Needed: 800 nuts a year, to clamp the bearings of a hollow rotary table and close the gap between its fixed tube and its turning table.

- Tube: M58 × 1 external thread, starting 0.5 mm above the upper bearing's inner ring and ending at 14.5 mm.
- The nut bears on that ring, which has a 60 mm bore, and clamps it, through a ground spacer ring and the lower bearing's inner ring, against the tube's shoulder. The spacer, not the torque, sets the bearings' preload of about 2 kN. The nut is tightened to 60 N m from above, which presses with about 7 kN, and threadlocker secures it.
- A rotary lip seal, 70 × 85 × 8 mm, stands on the same level as the ring's face. It is fitted first and turns with the table, at up to 200 rpm; its lip must run on the nut.
- The table's bore around the nut is 85 mm.
- Fixtures reach down to 15 mm above the ring.
- Dust and dropped screws should not reach the seal.

The seal's lip decides the outside: a ground land of 70 mm. The nut comes down through a seal that is already fitted, so the land starts with a slow chamfer, 0.7 mm deep at 30 degrees, that opens the lip without cutting it.

Above the seal the nut widens into a flange of 84.5 mm, 5 mm thick. It covers the seal with 0.5 mm of height to spare and leaves 0.25 mm to the turning bore. At 13.5 mm high, the nut stays 1.5 mm below the fixtures.

There is no room for a spanner on the outside, so four 3 mm holes in the top face, on a 71 mm circle, take a face pin spanner.

It is turned from C45. I cut the thread and the clamping face in one chucking, because a face that isn't square to the thread would tilt the bearing ring. The surface is blackened.

Plain C45, at about 200 HB, is too soft for the land: the lip wants at least 45 HRC and would wear a groove in it. So the land is induction-hardened to at least 45 HRC, 1 mm deep after grinding. This is done before the thread is cut and the land is ground, so that neither keeps any distortion from the heat. The wall between land and thread is 6 mm, which leaves the thread in soft steel.

CAD program (build123d, mm):

```python
"""Preload nut."""

import math
from build123d import *

SMALL_EDGE = 0.3
FINE_EDGE = 0.2
NUT_SEAL = (70, 85, 8)
SEAL_LEAD, SEAL_LEAD_ANGLE = 0.7, 30  # leads the seal's lip onto the land
SEAL_LEAD_H = SEAL_LEAD / math.tan(math.radians(SEAL_LEAD_ANGLE))
NUT_D = 84.5
NUT_H = 13.5
NUT_THREAD = 58
NUT_PCD = 71
NUT_HOLE_D = 3
NUT_HOLE_DEPTH = 3
NUT_LAND_D, NUT_FLANGE_H = NUT_SEAL[0], 5  # the land is induction-hardened to at least 45 HRC, then ground; the flange covers the seal


def blind_hole(d, depth, lead_in=0):
    """A hole down from each current location."""
    down = (Align.CENTER, Align.CENTER, Align.MAX)
    Cylinder(d / 2, depth, align=down, mode=Mode.SUBTRACT)
    if lead_in:
        Cone(d / 2, d / 2 + lead_in, lead_in, align=down, mode=Mode.SUBTRACT)


def nut_profile():
    """Outside and inside as (radius, z), each from the lower end up."""
    r, land, thread = NUT_D / 2, NUT_LAND_D / 2, NUT_THREAD / 2
    under = NUT_H - NUT_FLANGE_H
    outside = [(land - SEAL_LEAD, 0), (land, SEAL_LEAD_H), (land, under), (r - SMALL_EDGE, under), (r, under + SMALL_EDGE), (r, NUT_H - SMALL_EDGE), (r - SMALL_EDGE, NUT_H)]
    inside = [(thread + SMALL_EDGE, 0), (thread, SMALL_EDGE), (thread, NUT_H)]
    return outside, inside


outside, inside = nut_profile()
with BuildPart() as nut:
    with BuildSketch(Plane.XZ):
        Polygon(*outside, *inside[::-1], align=None)
    revolve(axis=Axis.Z)
    with Locations((0, 0, NUT_H)), PolarLocations(NUT_PCD / 2, 4):
        blind_hole(NUT_HOLE_D, NUT_HOLE_DEPTH, FINE_EDGE)

result = nut.part
```
